Under each rear motor pod of a 380 g drone stands a foot that keeps the pod's flat underside 12.6 mm above the ground. A clumsy landing puts 13 N on one foot, with about half as much sideways as it skids, on anything from grass to tarmac. The pod's floor is 1.2 mm thick, its flat is 15.7 mm wide, and it has a 1.9 mm hole in the middle with a 2.2 mm square hole 4.6 mm to either side across that width; 100,000 feet are needed a year.

Skidding is the harder case: 6.5 N at the sole, 12.6 mm below the joint, tips the foot with 82 N mm. The foot is therefore widest at the top, 15 x 6.6 mm, and narrows to an 11.5 mm sole. Three small gussets at the back widen the seat by another 2.2 mm. A toe at the bottom extends the sole backward by 1.6 mm.

One 1.7 mm screw from inside the pod holds it, in a central column left solid for the thread. Two square pegs of 2.1 mm enter the square holes and stop it turning.

It is moulded in ABS and drawn across its thickness. That way two pockets beside the screw column and an opening below it come straight out of the mould. They save weight and avoid thick sections that would sink. Only the pilot hole needs a side core.

CAD program (FreeCAD, mm):

```python
"""Rear foot."""

import math
import FreeCAD as App
import Part
from FreeCAD import Vector

WALL = 1.2
DRAFT = 1.0
PIN_DRAFT = 0.6
PILOT_D = 1.4
FRONT, REAR = -1, 1
POD_Z = {FRONT: 39, REAR: 28.5}
SUMP_Z = {FRONT: -13.9, REAR: -15.9}
LEG_TOP = 15
LEG_SOLE = 11.5
LEG_T = 6.6
LEG_TOE = 1.6
LEG_PEG_Y = 4.6
LEG_GUSSET, LEG_GUSSETS_Y = 2.2, (-6.5, 0, 6.5)


def slope(degrees):
    return math.tan(math.radians(degrees))


def between(x, a, b):
    """The value at x on the straight line through the points a and b."""
    return a[1] + (b[1] - a[1]) * (x - a[0]) / (b[0] - a[0])


def turns(corners):
    """Each corner with its radius and the directions in which the outline comes and goes."""
    points = [Vector(c[0], c[1], 0) for c in corners]
    for c, a, b, d in zip(corners, points[-1:] + points, points, points[1:] + points[:1]):
        yield b, c[2] if len(c) > 2 else 0, (b - a).normalize(), (d - b).normalize()


def inset(corners, by):
    """The same outline, further in."""
    hand = math.copysign(1, sum(a[0] * b[1] - a[1] * b[0] for a, b in zip(corners, corners[1:] + corners[:1])))
    out = []
    for at, r, come, go in turns(corners):
        p = at + Vector(0, 0, hand).cross(come + go) * (by / (1 + come.dot(go)))
        out.append((p.x, p.y, r and max(r - math.copysign(1, hand * come.cross(go).z) * by, 0.2)))
    return out


def corner_points(corners):
    """For each corner: the start, middle and end of its arc, or the corner itself."""
    for at, r, come, go in turns(corners):
        half = come.getAngle(go) / 2
        if r:
            middle = at + (go - come).normalize() * (r * (1 / math.cos(half) - 1))
            yield [at - come * (r * math.tan(half)), middle, at + go * (r * math.tan(half))]
        else:
            yield [at]


def outline(corners, x):
    """A closed wire through corners (y, z, radius), at x."""
    ends, edges = [[Vector(x, p.x, p.y) for p in points] for points in corner_points(corners)], []
    for this, following in zip(ends, ends[1:] + ends[:1]):
        if len(this) > 1:
            edges.append(Part.Arc(*this).toShape())
        edges.append(Part.LineSegment(this[-1], following[0]).toShape())
    return Part.Wire(edges)


def pad(corners, start, end, draft):
    """An extrusion of (y, z) along x that narrows from start to end by its draft."""
    by = abs(end - start) * slope(draft)
    return Part.makeLoft([outline(corners, start), outline(inset(corners, by), end)], True, True)


def prism(corners, start, end):
    """A straight extrusion of (x, z) along y."""
    points = [Vector(x, start, z) for x, z in corners]
    return Part.Face(Part.makePolygon(points + points[:1])).extrude(Vector(0, end - start, 0))


def pilot(at, depth):
    """The hole for a thread-forming screw."""
    return Part.makeCone(PILOT_D / 2, PILOT_D / 2 - depth * slope(PIN_DRAFT), depth, at, Vector(0, 0, -1))


LEG_H = POD_Z[REAR] + SUMP_Z[REAR]


def leg_face(z):
    """The rear foot's outer face, which leans in toward the sole."""
    return between(z, (0, LEG_T / 2 - 2.2), (LEG_H, LEG_T / 2))


def foot_side(wall=0.0):
    return prism([(leg_face(-1) - wall, -1), (leg_face(LEG_H) - wall, LEG_H), (-9, LEG_H), (-9, -1)], -10, 10)


def foot_pockets():
    pocket = [(2.1, LEG_H - 1.4), (LEG_TOP / 2 - 1.6, LEG_H - 1.4), (LEG_SOLE / 2 - 1, LEG_H - 4.5), (2.1, LEG_H - 4.5)]
    return [pad([(s * y, z) for y, z in pocket], -LEG_T / 2, LEG_T / 2, DRAFT).common(foot_side(WALL + 0.2)) for s in (1, -1)]


back = -LEG_T / 2
frame = [(-LEG_SOLE / 2, 0, 1), (LEG_SOLE / 2, 0, 1), (LEG_TOP / 2, LEG_H + 0.2), (-LEG_TOP / 2, LEG_H + 0.2)]
gusset = [(back, LEG_H), (back - LEG_GUSSET, LEG_H), (back - LEG_GUSSET, LEG_H - 0.5), (back, LEG_H - 0.5 - LEG_GUSSET)]
window = [(-2.8, 2.8, 0.6), (2.8, 2.8, 0.6), (3.3, LEG_H - 5.9, 0.6), (-3.3, LEG_H - 5.9, 0.6)]

part = pad(frame, back, LEG_T / 2, PIN_DRAFT).common(foot_side())
toe = Part.makeBox(LEG_TOE, LEG_SOLE - 2, 2.6, Vector(back - LEG_TOE, -(LEG_SOLE - 2) / 2, 0))
gussets = [prism(gusset, y - 0.55, y + 0.55) for y in LEG_GUSSETS_Y]
part = part.multiFuse([toe] + gussets).removeSplitter()
for pocket in foot_pockets():
    part = part.cut(pocket)
part = part.cut(pad(window, back - 0.1, LEG_T, -PIN_DRAFT))
pegs = [Part.makeBox(2.1, 2.1, 1.5, Vector(-1.05, s * LEG_PEG_Y - 1.05, LEG_H - 0.5)) for s in (1, -1)]
part = part.multiFuse(pegs).removeSplitter()
part = part.cut(pilot(Vector(0, 0, LEG_H), 6.5))

result = part
Part.show(result)
```
